- Holds a motor's speed controller on top of a quadcopter's frame, and keeps it off the metal. Measure in mm from the craft's centre, outward along the arm.
- Below: a flat metal tab, 17 wide out to 53, then narrowing to 11 at 60.
- On that tab stand two round nut heads, 5.6 in diameter and 1.5 high, at 39 and 52.
- Above: the controller, from 28.5 to 63.5, a few grams. A thin plastic sleeve, 18.6 wide, covers it from 35 to 59.5.
- It shakes with the motor, and must stay put without any screw.
- Four go into each craft: 1,600 a year.

The controller weighs only a few grams, so double-sided foam tape can hold it alone and soften the shaking. The nut heads set the thickness: 2 mm of foam keeps the sleeve 0.5 mm above their 1.5 mm.

Two holes of 6.8 mm let the heads sit inside the pad with 0.6 mm all round, so the foam lies flat on the tab. The pad is 14 mm wide, which leaves 3.6 mm of tape on either side of each hole.

It runs from 32 to 58.5 mm, most of the controller's length. Corners of 3 mm radius keep its outer end within the narrowing tab. The shape is a plain outline with two holes, die-cut from sheet.

The part in CadQuery (millimetres):

```python
"""Controller pad. Foam tape, from the speed controller's inner end; the press nuts lie in its holes."""

import cadquery as cq

ROOT_W = 17
ARM_SCREW_R = (39, 52)
ESC_R = 28.5
FOAM_T = 2
FOAM_R = (32, 58.5)

result = (
    cq.Workplane("XY")
    .center(sum(FOAM_R) / 2 - ESC_R, 0)
    .rect(FOAM_R[1] - FOAM_R[0], ROOT_W - 3)
    .extrude(FOAM_T)
    .edges("|Z")
    .fillet(3)
    .cut(
        cq.Workplane("XY")
        .pushPoints([(r - ESC_R, 0) for r in ARM_SCREW_R])
        .circle(3.4)
        .extrude(FOAM_T)
    )
)
```
